- A flat carrier slung under a drone. One holds a 400 x 300 mm crate of 50 kg, another the batteries.
- Lies on two 18 mm tubes that run along x, at y = 60 and -60 from its centre.
- Clamping blocks under the tubes have M3 threads at x = -205, 0 and 205, 14 mm either side of each tube's axis.
- Leg clamps stand in the way beyond x = 234 and -234.
- The load is tied down with 25 mm webbing, 1.5 mm thick, and slides on from the side, so nothing may stand up from the top.
- Worst load: 490 N of cargo at 1.8 g, about 880 N, spread over the crate's floor.
- Used outdoors in the damp; 200 needed yearly.

A plain sheet does this: 450 x 300 x 2.5 mm in 6061-T6, routed and anodised, with 25 mm corner radii. It carries the whole crate and stays 9 mm clear of the leg clamps at each end.

The tubes support it along its full length, so it bends most where it overhangs them by 90 mm. With 880 N spread over the crate's floor that gives about 29 MPa.

Twelve slots take the webbing, in two rows 38 mm from the centre line. Each is 30 x 4 mm, so a 25 mm strap threads easily. Three slots on each side of the middle let the straps suit loads of different length. Webbing pulled tight over square edges would chafe through in flight and let the load go, so both edges of every slot, top and bottom, are rounded to 1 mm before the sheet is anodised.

The twelve screw holes are countersunk to 6.72 mm. The heads lie flush, and the load slides over them.

The model, in CadQuery:

```python
"""Tray."""

import cadquery as cq

CLEAR = {3: 3.4, 4: 4.5, 8: 8.4}
LEG_Y = 60
TRAY_L, TRAY_W, TRAY_T, TRAY_R = 450, 300, 2.5, 25
SADDLE_XS = (-205, 0, 205)
SADDLE_PITCH = 28
SINK_D = 6.72  # for ISO 10642 M3, flush under the load
SLOT_L, SLOT_W, SLOT_XS, SLOT_Y = 28, 4, (22, 95, 168), 38  # for 25 mm webbing
SLOT_ROUND = 1  # on both edges of each slot, so that tight webbing doesn't chafe

SADDLE_HOLES = [(x, y + s * SADDLE_PITCH / 2) for y in (-LEG_Y, LEG_Y) for x in SADDLE_XS for s in (-1, 1)]
STRAP_SLOTS = [(sx * x, sy * SLOT_Y) for sx in (-1, 1) for sy in (-1, 1) for x in SLOT_XS]

INSIDE_RIM = cq.selectors.BoxSelector(
    (TRAY_R - TRAY_L / 2, TRAY_R - TRAY_W / 2, -1),
    (TRAY_L / 2 - TRAY_R, TRAY_W / 2 - TRAY_R, TRAY_T + 1),
)

tray = (
    cq.Workplane("XY")
    .box(TRAY_L, TRAY_W, TRAY_T, centered=(True, True, False))
    .edges("|Z")
    .fillet(TRAY_R)
    .faces(">Z")
    .workplane(origin=(0, 0, TRAY_T))
    .pushPoints(STRAP_SLOTS)
    .slot2D(SLOT_L - 2 + SLOT_W, SLOT_W, 90)
    .cutThruAll()
    .faces("|Z")
    .edges(INSIDE_RIM)
    .fillet(SLOT_ROUND)  # the slots are the only holes yet
    .faces(">Z")
    .workplane(origin=(0, 0, TRAY_T))
    .pushPoints(SADDLE_HOLES)
    .cskHole(CLEAR[3], SINK_D, 90)
)

result = tray
```
